This head carries a blood tube on a laboratory instrument, and passes air in and blood out. Datum: the pivot's axis, along x; z runs up the tube's axis.

- Tube: plastic, 15.5 outside, bore 13.3 to 14, 20 g filled; its rim sits at z -10. It is pushed on by hand and must stay on at 300 mbar.
- Pivot: between two cheeks 20.8 apart, on two shoulder screws with M4 threads 5 long.
- A stop pin with an M3 thread 5 long enters from the +x side at z 7.7.
- Lines: 1.6 mm tube with 6-40 flat-bottom nuts, 6 deep. Blood line and air line leave at the top, nuts 5.5 across. The dip tube is changed from below. The air line runs on into the tube in one piece.
- Bleach and alcohol pass through.
- 100 a year.

At 300 mbar the widest bore gives 154 mm² × 0.03 MPa = 4.6 N, and the tube adds 0.2 N. I estimate that one wet O-ring holds 6 N by friction, so I leave out a clip; this must be tested. A 2.5 mm cord in a groove with a 9.7 root is squeezed 13 to 27% over the range of bores. The 13.1 spigot enters the narrowest tube, and a 15.5 shoulder stops the rim.

The head is turned from 316 bar and passivated, for the bleach. Bleach left standing still pits 316, so it must be dilute, and be rinsed out after each cleaning. Flats 20 apart leave 0.4 to each cheek, and carry the threads for pivot screws and stop pin.

The two passages lie 3.1 either side of the axis, which leaves 0.9 mm of metal under the groove. The blood passage is 1.2 wide, less than the line, so both line ends stop on their port floors. The air passage is 1.7, so its line slides through. A second groove round the body takes another ring.

CAD program (OpenSCAD, mm):

```openscad
// Sample head. The dip tube has a port of its own in the tip, and is changed from below.

$fn = 96;

eps = 0.5;

M3 = [3, 0.5];
M4 = [4, 0.7];
UNF_6 = [3.5, 0.635];  // 6-40 flat-bottom fluid port
SMALL_PORT_DEPTH = 6;
TUBE_WAY = 1.7;
HEAD_D = 21;
HEAD_TOP = 10;
HEAD_FLAT = 10;
HEAD_SEAT = -10;
HEAD_TIP = -24;
SPIGOT_D = 13.1;
RING_Z = -15.5;
RING_GROOVE = 3.3;
RING_ROOT = 9.7;
BODY_RING_Z = -4;  // the second black ring, round the head's body
BODY_RING_GROOVE = 2;
BODY_RING = [17, 1.5];
DIP_WAY_D = 1.2;
HEAD_WAYS = [3.1, -3.1];  // the dip line is the lower and the air line the upper when the tube swings out
PIVOT_THREAD = 5;
STOP_R = 7.7;
STOP_GRIP = 5;
BLOOD_TUBE = [15.5, 13.5, 100];  // 16 x 100 plastic blood collection tube: outside, bore, length

function round1(x) = round(x * 10) / 10;

// The tap drill.
function core(thread) =
    thread[0] > 3 ? round1(thread[0] - thread[1]) : round((thread[0] - thread[1]) * 100) / 100;

// The height of a 118 degree drill's point.
function point(d) = d / 2 / tan(59);

function port_thread(thread, depth) = round1(depth - 1.5 * thread[1] - 0.15);

module drill(d, depth) {
    translate([0, 0, -depth])
        cylinder(d = d, h = depth + eps);
    rotate_extrude()
        polygon([[0, eps], [d / 2, eps], [d / 2, -depth], [0, -depth - point(d)]]);
}

// A blind thread with a flat floor.
module tap(thread, length, depth) {
    r = core(thread) / 2;
    rotate_extrude()
        polygon([
            [0, eps], [thread[0] / 2, eps], [thread[0] / 2, -length],
            [r, -length], [r, -depth], [0, -depth]
        ]);
}

// Its flat floor stops the tube's end, and the nut presses a flangeless ferrule on it.
module port(thread, depth) {
    tap(thread, port_thread(thread, depth), depth);
}

module head_blank() {
    r = HEAD_D / 2;
    spigot = SPIGOT_D / 2;
    rotate_extrude()
        polygon([
            [0, HEAD_TIP], [spigot - 0.8, HEAD_TIP], [spigot, HEAD_TIP + 1.5], [spigot, HEAD_SEAT],
            [BLOOD_TUBE[0] / 2, HEAD_SEAT], [BLOOD_TUBE[0] / 2, HEAD_SEAT + 1.5],
            [r, HEAD_SEAT + 4], [r, HEAD_TOP - 1], [r - 1, HEAD_TOP], [0, HEAD_TOP]
        ]);
}

module groove(z, wide, root) {
    rotate_extrude()
        translate([root / 2, z - wide / 2])
            square([HEAD_D - root / 2, wide]);
}

HEAD_GROOVES = [  // middle, width, root
    [RING_Z, RING_GROOVE, RING_ROOT],
    [BODY_RING_Z, BODY_RING_GROOVE, BODY_RING[0]]
];
PIVOT_TAP = [PIVOT_THREAD + 1.1, PIVOT_THREAD + 2.3];  // thread, hole
STOP_TAP = [STOP_GRIP + 0.8, STOP_GRIP + 1.8];
WAY_DS = [DIP_WAY_D, TUBE_WAY];

module head() {
    difference() {
        intersection() {
            head_blank();
            cube([2 * HEAD_FLAT, 30, 60], center = true);
        }

        for (g = HEAD_GROOVES)
            groove(g[0], g[1], g[2]);

        for (s = [1, -1])
            translate([s * HEAD_FLAT, 0, 0])
                rotate([0, s * 90, 0])
                    tap(M4, PIVOT_TAP[0], PIVOT_TAP[1]);

        translate([HEAD_FLAT, 0, STOP_R])
            rotate([0, 90, 0])
                tap(M3, STOP_TAP[0], STOP_TAP[1]);

        for (i = [0, 1])
            translate([0, HEAD_WAYS[i], HEAD_TOP]) {
                port(UNF_6, SMALL_PORT_DEPTH);
                drill(WAY_DS[i], HEAD_TOP - HEAD_TIP);
            }

        translate([0, HEAD_WAYS[0], HEAD_TIP])
            rotate([180, 0, 0])
                port(UNF_6, SMALL_PORT_DEPTH);
    }
}

head();
```
